A size 130 motor drives a crown wheel, and the little gear on the motor's shaft is yours. Measure from the motor's front face.

The shaft is 2 mm thick and 9.5 mm long, with a straight knurl 2.18 mm across from 5.3 to 8.8 mm. The crown wheel has 26 teeth of module 0.5, which lie between 6.75 and 7.55 mm. Their tips are 1.75 mm from the motor's axis and the floor between them is at 2.8 mm. The mesh should slow the drive 3.25:1.

The motor goes in after the gearbox is closed, with the gear already fitted, through a 6.06 mm hole. It turns at about 4,300 rpm, greased. A stalled motor gives 3.1 mN m, and the gear must not slip then. We use 6,000 a year.

The ratio sets 8 teeth, and with so few the trouble is the wall round the shaft. An unshifted tooth form with the same depth would leave 0.39 mm between root and bore. Shifting the profile outward by 0.35 module raises that to 0.56 mm. The tips then measure 5.25 mm across, which still passes the 6.06 mm hole and clears the floor of the crown by 0.17 mm.

Acetal, injection moulded, runs quietly at this speed and is tough enough to be pressed on. The bore is 1.98 mm, and the knurl bites 0.1 mm into it on each side, so the gear doesn't rely on friction alone. A 0.3 mm lead-in starts it straight.

It is 4.5 mm long, enough to cover the whole knurl. The crown touches only 0.8 mm of that. At a stall the tooth carries 3.1 / 2 = 1.55 N, or about 15 MPa at the root.

CAD program (build123d, mm):

```python
"""Motor pinion.

z = 0 is the end with the lead-in, 5 mm in front of the motor's front face; +z points away from the motor.
"""

import math
from functools import cache
from build123d import *

SIDES = (1, -1)  # left, right
BOTTOM = (Align.CENTER, Align.CENTER, Align.MIN)
LEAD_IN = 0.3  # chamfer at the mouth of a bore
MOTOR_SHAFT = 2.0
PRESS = 0.02
FINE = 0.5
PRESSURE, THINNING, ROOT_ROUND = 20, 0.05, 0.4
MOTOR_PINION = (8, 0.35, 0.9, 1.25, FINE)
PINION_LONG = 4.5


def polar(r, angle):
    return r * math.cos(angle), r * math.sin(angle)


def section(*points):
    """A half section in (radius, z), to be revolved about z."""
    with BuildSketch(Plane.XZ) as half:
        with BuildLine():
            Polyline(*points, close=True)
        make_face()
    return half.sketch


def lead_in(d, z, way):
    """The chamfer at the mouth of a bore of diameter d that runs from z up (1) or down (-1)."""
    with BuildPart() as cone:
        revolve(section((0, z), (d / 2 + LEAD_IN, z), (d / 2 - LEAD_IN, z + 2 * way * LEAD_IN), (0, z + 2 * way * LEAD_IN)), Axis.Z)
    return cone.part


def gear_outline(teeth, shift, addendum, dedendum, module, z, phase=0.0):
    """Involute teeth with round roots at height z; one stands phase pitches past +x."""
    pitch, alpha = module * teeth / 2, math.radians(PRESSURE)
    base, tip, root = pitch * math.cos(alpha), pitch + module * (addendum + shift), pitch - module * (dedendum - shift)
    foot = root + module * ROOT_ROUND
    start = base if base > foot + 0.02 else foot
    thick = module * (math.pi / 2 + 2 * shift * math.tan(alpha)) - THINNING

    def flank(r, k, s):
        roll = math.acos(min(base / r, 1))
        return polar(r, 2 * math.pi * (k + phase) / teeth + s * (thick / (2 * pitch) + math.tan(alpha) - alpha - math.tan(roll) + roll))

    edges = []
    for k in range(teeth):
        for s in SIDES:
            edges.append(Edge.make_three_point_arc(*[flank(r, k, s) for r in (start, (start + tip) / 2, tip)]))
            if start > foot:
                edges.append(Edge.make_line(flank(foot, k, s), flank(start, k, s)))
        edges += [Edge.make_line(flank(tip, k, -1), flank(tip, k, 1)), Edge.make_three_point_arc(flank(foot, k, 1), flank(root, k + 0.5, 0), flank(foot, k + 1, -1))]
    with BuildSketch(Plane.XY.offset(z)) as outline:
        make_face(edges)
    return outline.sketch


@cache
def make_motor_pinion():
    with BuildPart() as pinion:
        extrude(gear_outline(*MOTOR_PINION, 0), PINION_LONG, dir=(0, 0, 1))
        Cylinder((MOTOR_SHAFT - PRESS) / 2, PINION_LONG, align=BOTTOM, mode=Mode.SUBTRACT)
        add(lead_in(MOTOR_SHAFT - PRESS, 0, 1), mode=Mode.SUBTRACT)
    return pinion.part


result = make_motor_pinion()
```
